- The lid of a benchtop centrifuge turns 80° on this part. It goes in last, pushed through from one side.
- Datum: its middle; x along the axis, in mm.
- Lid: two plastic bushes, bore 8, x ±84.2 to ±89.7, in steel ears at x ±86.4 to ±88.7. Between them lies a spring's sleeve, bore 8.4.
- Plastic housing: 8.1 holes at x ±90 to ±93, and 10 mm holes in the outer walls, x ±115 to ±118.
- Steel arms: x ±94.4 to ±97.4, eyes 8.8. They hold the lid only if the rotor bursts.
- A round nut at each end: 9.5 diameter, M6, threaded 12 deep. Done up tight, it must not clamp the arms.
- A tug on the locked lid goes to its latch, so a burst is the worst case; its force is unknown.
- Spills and ethanol reach it.
- 4,000 a year.

Spills and ethanol call for stainless steel, and 303 turns and threads easily. Both ends are alike, so the axle can go in from either side.

The 7.94 mm body runs in the 8 mm bushes with 0.06 mm of play. The arms' eyes leave it 0.4 mm all round, so in daily use the housing carries it and the arms wait for a burst. Each ear then pulls about 8.4 mm from its arm. For every 1 kN a side the axle sees 1,000 × 8.4 / 49 = 171 MPa, still under the yield of about 200 MPa. The burst test has to show the real force.

The nuts seat on shoulders 195.7 mm apart. That is 0.4 mm beyond the arms on each side, so tight nuts pinch nothing.

Behind each shoulder a 2 mm relief, 4.6 mm in diameter, lets the thread run out. Then follow 8 mm of M6, which end inside the nut's 12 mm thread. Chamfers of 0.4 mm lead the body into the bushes.

The part in build123d (millimetres):

```python
"""Hinge axle, its middle at the origin; the brief's x is z here."""

from build123d import *

GUARD_T = 3.04
ARM_X = 94.4
AXLE_D = 7.94
AXLE_HALF = ARM_X + GUARD_T + 0.4
AXLE_THREAD = 10


def turned(*profile):
    """A solid of revolution about z from (r, z) corners."""
    with BuildPart() as solid:
        with BuildSketch(Plane.XZ):
            with BuildLine():
                Polyline(*profile, close=True)
            make_face()
        revolve(axis=Axis.Z)
    return solid.part


end = AXLE_HALF + AXLE_THREAD
half = [(AXLE_D / 2, AXLE_HALF - 0.4), (AXLE_D / 2 - 0.4, AXLE_HALF), (2.3, AXLE_HALF), (2.3, AXLE_HALF + 2), (3, AXLE_HALF + 2), (3, end - 0.7), (2.3, end), (0, end)]

result = turned(*half, *[(r, -z) for r, z in reversed(half)])
```
